- Closes the rear left arm of a toy quadcopter from above, with the gear housing at its end and the body's flank.
- All sizes in mm from the craft's middle on the floor: x left, y rearward, z up.
- The frame's upper edge is at z = 20. It offers 1.6 holes from below at (19.5, 19.5) and (28.5, 28.5), each with a recess 3.1 across, 0.5 deep; screws of 1.4 end at z = 22.4.
- Rotor axis (40, 40), wheel 8.25 across. Motor axis 5.4 inboard along the arm, can top z = 23.1, pinion 3.75 across. The cover goes on and off over both gears. Blades from z = 30.5.
- A lamp cap's neck (5.2 round, 4.6 across side flats) lies on the seam, 5.2 to 7.2 beyond the rotor axis.
- The canopy comes down afterwards on the edge (y, z) = (1, 23.5), (7, 26.8), (16, 28).
- Tail cover: joint at y = 28.5 on the seam, leaning 16° forward.
- Wires run inside. Falls from 1 m. 100,000 a year.

Two screws sit far out on the arm, so the inner edge against the body needs another hold. A small tab reaches in under the canopy's edge, and the canopy keeps it down once fitted.

The cover is ABS, injection moulded and pulled upward, with 0.95 mm walls. It closes the open frame arm into a box, which resists bending better than a channel. Bosses of 3 mm enter the frame's recesses by 0.5 mm and stop the halves sliding on each other.

Over the motor the deck starts at z = 23.7, which is 0.6 mm above the can. Round openings leave 0.45 mm to each gear's tips, so the cover lifts off without touching the teeth. The cup above the deck is open at the top, so that it passes over both gears.

The lamp's neck rests in a half hole with flats, so no slide is needed in the mould. Arm and housing blend at 1.8 mm, arm and body at 2.5 mm.

CAD program (CadQuery, mm):

```python
"""Left arm cover."""

import math
import cadquery as cq

ROTOR_XY = 40  # rotor axes from the middle, each way
SEAM = 20  # where frame and covers meet
WALL = 0.95
DRAFT = 1.5
GAP = 0.1  # between covers
TAIL_Y = 37.5
TAIL_JOINT, TAIL_LEAN = 28.5, 16  # where the tail cover meets canopy and arm covers
HOOD = [(-38, 8.2, 3, 2.6, 5.5, 0), (-35, 10.2, 5.7, 2.6, 6.2, 0), (-31, 12.1, 8.2, 2.4, 7.2, 0.5), (-25, 13.9, 10.4, 2.4, 8.6, 1.1), (-15, 15.2, 12.3, 2.4, 9.8, 1.8),
        (-5, 15.8, 13.4, 2.4, 10, 1.7), (7, 15.5, 12.8, 2.4, 9.6, 0.8), (18, 14.4, 11, 2.7, 8.5, 0.2), (27, 13, 9.5, 3, 8, 0), (31, 12.3, 8.9, 3, 8, 0)]
FLUTE_W = 2
ARM = [(9, -2, 28, 8), (12, -1, 27, 7.2), (14, 1, 25.6, 6.5), (16, 5, 24.8, 5.7), (19, 11.8, 25.7, 5.1), (24, 17.9, 30.2, 4.7), (31, 25.1, 36.9, 4.5), (38.5, 32.7, 44.3, 4.5)]
ARM_FULL = 2.6
ROOT_BLEND = 2.5
POD_BLEND = 1.8
COVER_EDGE = [(-2.6, SEAM - 1), (1, 23.5), (7, 26.8), (16, 28), (TAIL_JOINT + 2, 27.2)]  # y, z: where the canopy lies on the rear arm covers
LAP_X, LAP_Y, LAP_Z = (8.3, 11.7), (15, 19), 26.8  # the rear arm covers' tab under the canopy's edge
POD_SEAM = (SEAM, -1.9, 9.1, 7.3)
POD_RIM = (26.8, -1.8, 8.2, 6.7)
LEDGE_Z = 7.1
DECK_PLAY = 0.45  # round the gears, so that the cover lifts off over them
MOTOR_L = 16
MOTOR_Z = LEDGE_Z + MOTOR_L
DECK = MOTOR_Z + 0.6  # underside of the cup's floor, clear of a can of 16.5
MODULE = 0.3
PINION_TEETH = 10
WHEEL_TEETH = 26
SHIFT = 0.25
MOTOR_X = -MODULE * (PINION_TEETH + WHEEL_TEETH) / 2
PINION_R, WHEEL_R = MODULE * (PINION_TEETH / 2 + 1 + SHIFT), MODULE * (WHEEL_TEETH / 2 + 1 - SHIFT)  # over the tips
CAP_D, CAP_FROM, CAP_TO = 6.8, 7.2, 11.7
NECK_D = 5.2
NECK_FLATS = 4.6
NECK_FROM = 5.2
PILOT_D = 1.1
BOSS_D = 3
SPIGOT = 0.5
ARM_SCREWS = (19.5, 28.5)  # x and y on each arm


def pod_place(part):
    """From a pod's own frame to the product's."""
    return part.translate((ROTOR_XY * math.sqrt(2), 0, 0)).rotate((0, 0, 0), (0, 0, 1), 45)


def even(rows, count):
    """Rows at even steps, on curves that pass through the given ones and never overshoot them."""
    steps = [math.hypot(b[0] - a[0], max(abs(v - u) for u, v in zip(a[1:4], b[1:4]))) for a, b in zip(rows, rows[1:])]
    rates = [[(v - u) / h for u, v in zip(a, b)] for a, b, h in zip(rows, rows[1:], steps)]
    slopes = [rates[0], *([2 * p * q / (p + q) if p * q > 0 else 0 for p, q in zip(a, b)] for a, b in zip(rates, rates[1:])), rates[-1]]
    out = []
    for i in range(count):
        s, k = i * sum(steps) / (count - 1), 0
        while k < len(steps) - 1 and s > steps[k]:
            s, k = s - steps[k], k + 1
        t, h = s / steps[k], steps[k]
        out.append([(1 + 2 * t) * (1 - t) ** 2 * a + t * (1 - t) ** 2 * h * p + t * t * (3 - 2 * t) * b + t * t * (t - 1) * h * q for a, b, p, q in zip(rows[k], rows[k + 1], slopes[k], slopes[k + 1])])
    return out


def arch(x, y0, y1, high, full, flute_y=0, flute=0, *, base, draft, spans=12):
    """A curve across X, from y1 to y0, that rises from base. full: 2 an ellipse, 4 nearly square."""
    middle, half = (y0 + y1) / 2, (y1 - y0) / 2
    lean, fine = min(draft * high, 0.6 * half), []
    for k in range(401):
        turn = k * math.pi / 400
        rise = math.sin(turn) ** (2 / full) if 0 < k < 400 else 0
        y = (half - lean * rise) * math.copysign(abs(math.cos(turn)) ** (2 / full), math.cos(turn))
        fine.append(cq.Vector(x, middle + y, base + rise * (high - flute * math.exp(-((abs(y) - flute_y) / FLUTE_W) ** 2))))
    run = [0]
    for a, b in zip(fine, fine[1:]):
        run.append(run[-1] + (b - a).Length)
    points = [fine[0]]
    for k in range(1, spans):
        s = run[-1] * k / spans
        i = sum(r <= s for r in run) - 1
        points.append(fine[i] + (fine[i + 1] - fine[i]) * ((s - run[i]) / (run[i + 1] - run[i])))
    points.append(fine[-1])
    ways = [cq.Vector(0, -lean, way * high).normalized() * (run[-1] / spans) for way in (1, -1)]
    return cq.Edge.makeSpline(points, tangents=ways, parameters=list(range(spans + 1)), scale=False)


def flowing(rows, wall, count, past=0.2, dome=None, spans=12):
    """A smooth half body along X through rows (x, y0, y1, height, fullness), which reaches a little past its base.
    dome: the x at which it closes. With a wall, it is the room inside."""
    def inside(x, column, sign):
        return sign * min(sign * row[column] - math.sqrt(wall ** 2 - (row[0] - x) ** 2) for row in fine if abs(row[0] - x) <= wall)
    past += wall / 5
    if dome:
        x, y0, y1, high, *rest = rows[-1]
        rows = rows + [(x + (dome - x) * (1 - f ** 3) ** 0.45, y0 * f, y1 * f, high * f, *rest) for f in (0.93, 0.8, 0.6, 0.4, 0.25)]
    if wall:
        fine = even(rows, 600)
        end = fine[-1][0] - wall * bool(dome)
        rows = [(x, inside(x, 1, -1), inside(x, 2, 1), inside(x, 3, 1), full, *(flute and (flute[0] - 0.4 * wall, flute[1]))) for x, y0, y1, high, full, *flute in fine[::-6][::-1] if x <= end]
    rows = [(x, y0, y1, high + past, *rest) for x, y0, y1, high, *rest in even(rows, count)]
    near = [(rows[max(k - 1, 0)], rows[min(k + 1, count - 1)]) for k in range(count)]
    steep = [min(math.hypot(1, max(abs(b[1] - a[1]), abs(b[2] - a[2])) / (b[0] - a[0])), 4) for a, b in near]
    curves = [arch(*row, base=SEAM - past, draft=math.tan(math.radians(DRAFT)) * s, spans=spans) for row, s in zip(rows, steep)]
    wires = [cq.Wire.assembleEdges([curve, cq.Edge.makeLine(curve.endPoint(), curve.startPoint())]) for curve in curves]
    return cq.Workplane(obj=cq.Solid.makeLoft(wires))


def behind(origin, normal):
    """All that lies behind a plane."""
    return cq.Workplane(cq.Plane(origin, normal=normal)).rect(200, 200).extrude(-100)


def upper_half(part):
    """What lies above the seam."""
    return part.cut(behind((0, 0, SEAM), (0, 0, 1)))


def body_skin(wall=0):
    """The body above the seam, or the room inside it."""
    rows = [(y, -wide, wide, *upper) for y, wide, *upper in HOOD]
    body = flowing(rows, wall, 34, dome=TAIL_Y, spans=26).rotate((0, 0, 0), (0, 0, 1), 90)
    return body if wall else upper_half(body)


def arm_skin(wall=0):
    """The rear left arm above the seam, or the room inside it."""
    arm = flowing([(x + wall / 3 * (x == ARM[0][0]), y0, y1, up, ARM_FULL) for x, y0, y1, up in ARM], wall, 20, past=0.1)
    return arm if wall else upper_half(arm)


def blend(body, limb, radius):
    """Both in one, with a fillet along the longest line, off the seam's face, in which they meet."""
    old = cq.Compound.makeCompound([*body.edges().vals(), *limb.edges().vals()])

    def is_crease(edge):
        middle = cq.Vertex.makeVertex(*edge.positionAt(0.5).toTuple())
        return abs(edge.Center().z - SEAM) > 0.1 and middle.distance(old) > 0.01

    return body.union(limb).edges().filter(is_crease).sort(lambda edge: edge.Length())[-1].fillet(radius)


def oval_cone(a, b, inset=0, z=None):
    """A straight taper between two ovals, or that part of it which lies between the heights z."""
    ovals = [[p + (q - p) * (level - a[0]) / (b[0] - a[0]) for p, q in zip(a, b)] for level in z or (a[0], b[0])]
    wires = [cq.Workplane("XY", origin=(x, 0, level)).ellipse(long - inset, wide - inset).val() for level, x, long, wide in ovals]
    return cq.Workplane(obj=cq.Solid.makeLoft(wires, True))


def block(x, y, z):
    """A box between the given limits."""
    return cq.Workplane("XY").box(x[1] - x[0], y[1] - y[0], z[1] - z[0], centered=False).translate((x[0], y[0], z[0]))


def post(at, d, z0, z1, draft=1):
    """A boss or core pin, d across at z0, that narrows toward z1."""
    high = z1 - z0
    plane = cq.Plane((*at, z0), (0.6, 0.8, 0), (0, 0, 1))
    if draft:
        pin = cq.Solid.makeCone(d / 2, d / 2 - high * math.tan(math.radians(draft)), high)
    else:
        pin = cq.Solid.makeCylinder(d / 2, high)
    return cq.Workplane(obj=pin.moved(plane.location))


def along_arm(d, x0, x1):
    """A cylinder on the light cap's axis."""
    return cq.Workplane(cq.Plane((x0, 0, SEAM), (0, 0, -1), (1, 0, 0))).circle(d / 2).extrude(x1 - x0)


def cup():
    """The open cup on top of a pod, in which the gears run."""
    z, x, long, wide = POD_RIM
    return oval_cone((DECK + WALL, x, long - WALL - 0.2, wide - WALL - 0.2), (z + 0.2, x, long - WALL, wide - WALL))


def limb_room():
    """The room in the rear left arm and its pod."""
    z, x, long, wide = POD_RIM
    over = oval_cone((DECK, x, long + 0.1, wide + 0.1), (z + 3, x, long + 0.2, wide + 0.2))
    pod = oval_cone(POD_SEAM, POD_RIM, WALL, (SEAM - 0.5, DECK)).intersect(behind((NECK_FROM, 0, SEAM), (1, 0, 0.01)))
    return arm_skin(WALL).cut(pod_place(over)).union(pod_place(pod))


def cap_seat():
    """Half of the round pad that the light cap bears on."""
    return upper_half(along_arm(CAP_D, NECK_FROM - 1, CAP_TO)).intersect(behind((CAP_FROM + 0.07, 0, SEAM), (1, 0, 0.012)))


def neck_hole():
    """Frame and cover hold the cap's neck between them, keyed by its two flats."""
    flat = NECK_FLATS / 2 + 0.06
    return along_arm(NECK_D + 0.12, NECK_FROM - 0.5, CAP_FROM + 1).intersect(block((0, CAP_TO), (-flat, flat), (SEAM - NECK_D, SEAM + NECK_D)))


def upper_limb():
    """The cover of the rear left arm and pod, hollow, with its bosses."""
    pod = oval_cone(POD_SEAM, POD_RIM).edges(">Z").fillet(0.5).union(cap_seat())
    limb = (
        blend(arm_skin(), pod_place(pod), POD_BLEND)
        .cut(limb_room())
        .cut(pod_place(cup()))
        .cut(pod_place(neck_hole()))
    )
    for x, r in ((MOTOR_X, PINION_R), (0, WHEEL_R)):
        limb = limb.cut(pod_place(post((x, 0), 2 * (r + DECK_PLAY), DECK - 0.01, DECK + 2, 0)))
    for d, row in zip(ARM_SCREWS, (ARM[4], ARM[6])):
        # Screw bosses under a cover; their ends stand in the frame's recesses
        limb = limb.union(post((d, d), BOSS_D, SEAM - SPIGOT, SEAM + row[3] - 0.5, -0.7))
        # Cored up to the wall, so that the outside doesn't sink
        limb = limb.cut(post((d, d), PILOT_D + GAP / 2, SEAM - 1, SEAM + row[3] - WALL, 0.6))
    return limb


def cover_side(to=TAIL_JOINT + 2):
    """All that lies under the canopy's lower edge, behind the waist, on the left."""
    return (
        cq.Workplane("YZ")
        .polyline([*COVER_EDGE, (to + 1, COVER_EDGE[-1][1]), (to + 1, SEAM - 1)])
        .close()
        .extrude(70)
        .edges("|X")
        .edges(cq.selectors.BoxSelector((0, 0, 23), (70, 17, 29)))
        .fillet(12)
    )


def make_left_arm_cover():
    lean = math.radians(TAIL_LEAN)
    side = (
        body_skin()
        .cut(arm_skin(WALL / 2))
        .intersect(behind((0, TAIL_JOINT, SEAM), (0, math.cos(lean), math.sin(lean))))
        .intersect(cover_side())
    )
    cover = blend(side, upper_limb(), ROOT_BLEND).cut(body_skin(WALL))
    lap = block(LAP_X, LAP_Y, (LAP_Z, LAP_Z + 2)).intersect(cover_side()).intersect(body_skin(WALL / 2))
    return cover.union(lap)


result = make_left_arm_cover()
```
